Pump pulses would make the pointer of a dial vacuum gauge flutter. This part throttles the passage between the port and the gauge's sensing tube.

- The tube and the bore leading to it hold 1.8 cm³ and must follow a change to full vacuum within 1 s.
- It sits in the stem's bore. Measured from the stem's open end, the seat is 3.0 mm in diameter and 5 mm deep; a 2.5 mm bore continues behind it.
- The first 2 mm of the stem is a thin spigot, 5 mm outside, that centres a washer. It must not be swollen.
- Nothing may stand out of the stem's end.
- Load: one atmosphere either way, 0.1 N/mm² on 3 mm, or 0.7 N.
- It goes in after the stem has been soldered and washed, and is never removed.
- Air or neutral gas with oil mist and some liquid, -50 to +60 °C.
- 50,000 a year.

The orifice has to be small enough to damp pulses and large enough to settle in 1 s. I take 0.5 mm. Its 0.2 mm² passes roughly 0.2 x 200 m/s = 40 cm³/s, so the pressure in the 1.8 cm³ falls to about a third every 0.05 s, and the tube is nearly empty in a few tenths. How steady the pointer is on a real pump must be tested.

A 0.5 mm drill should not have to go through 3 mm of metal. The plug is therefore headed with a cup, 1.5 mm wide and 2 mm deep, which leaves a 1 mm floor to drill.

The outside is 3.1 mm and knurled, so it grips the 3.0 mm seat against a push of only 0.7 N, with no heat or sealant after washing. A 0.2 mm chamfer on the inner end leads it in. At 3 mm long and pushed to the seat's floor, it stops 2 mm inside the stem, clear of the spigot. It has to pass through the spigot on its way, so first parts must be checked for swelling there. C260 brass is ductile enough for heading.

CAD program (build123d, mm):

```python
"""Restrictor. A knurled plug; its orifice smooths a pump's pulses and the surges of liquids.

z = 0 is the cupped end, which sits 2 mm inside the stem's open end; z points into the stem.
"""

from build123d import *

PLUG_D, PLUG_L, PLUG_LEAD, PLUG_CUP, PLUG_FLOOR, ORIFICE = 3.1, 3, 0.2, 1.5, 1, 0.5


def stepped(start, *steps):
    """A round piece along z from start; each step is (diameter, length)."""
    with BuildPart() as piece:
        for d, length in steps:
            with BuildSketch(Plane.XY.offset(start)):
                Circle(d / 2)
            extrude(amount=length)
            start += length
    return piece.part


with BuildPart() as plug:
    add(stepped(0, (PLUG_D, PLUG_L)))
    chamfer(plug.edges().sort_by(Axis.Z)[-1], PLUG_LEAD)
    add(stepped(0, (PLUG_CUP, PLUG_L - PLUG_FLOOR), (ORIFICE, PLUG_FLOOR)), mode=Mode.SUBTRACT)

result = plug.part
```
